- Joins two neighbouring housings of a modular switch, face to face, for good.
- Datum: the plane where the two outer walls touch. Both sides are alike.
- Each wall has a slot 6.1 × 2.1 mm, about 0.1 mm narrower at its mouth. Its inner edge, free to be gripped, lies 5.0 mm from the datum.
- Round the slot's mouth the wall is sunk 1.0 mm over an oval of 8.4 × 3 mm.
- Keep within 7 mm of the datum on each side: live parts lie beyond.
- Pushed in by hand or press, once, without tools or glue. Must insulate and resist flame.
- The walls must still touch each other when joined.
- 300,000 a year.

A double-ended snap does the job in one push from each side. Four legs, 0.9 mm thick, stand on a 1.2 mm web, two into each slot. Their barbs grip 5.1 mm from the joint, 0.1 mm past the slot's edge.

Each barb stands 0.5 mm out and has to bend in about 0.44 mm. Over 4.6 mm of leg the strain is 1.5 × 0.9 × 0.44/4.6² = 2.8 %. Glass-filled nylon would be near breaking, so the piece is unfilled PA6. It must be a flame-retardant grade, UL 94 V-0, as plain PA6 can drip while it burns.

A flange in the middle stops it from sliding through. It is 1.8 mm thick in the 2 mm that the two sunk mouths leave, so the walls still meet. The section is constant, 1.9 mm high, and moulds without slides, parted in its middle plane.

CAD program (CadQuery, mm):

```python
"""Pole connector."""

import cadquery as cq

FIT = 0.1
SLOT_L = 6
SLOT_W = 2
SLOT_SINK = 1
SLOT_DEPTH = 5
CONNECTOR_LEG, CONNECTOR_WEB, CONNECTOR_LIP, BARB, BARB_L, BARB_LAND, BARB_LEAD = 0.9, 1.2, 0.7, 0.5, 1.5, 0.2, 0.3

leg, lip, grip = SLOT_L / 2 - FIT / 2, SLOT_SINK - FIT, SLOT_DEPTH + FIT
connector = (
    cq.Workplane("XY")
    .polyline([(0, 0), (leg + CONNECTOR_LIP, 0), (leg + CONNECTOR_LIP, lip), (leg, lip), (leg, grip), (leg + BARB, grip),
               (leg + BARB, grip + BARB_LAND), (leg - BARB_LEAD, grip + BARB_L), (leg - CONNECTOR_LEG, grip + BARB_L),
               (leg - CONNECTOR_LEG, CONNECTOR_WEB / 2), (0, CONNECTOR_WEB / 2)])
    .close()
    .extrude(SLOT_W / 2 - FIT / 2, both=True)
    .mirror("YZ", union=True)
    .mirror("XZ", union=True)
)

result = connector
```
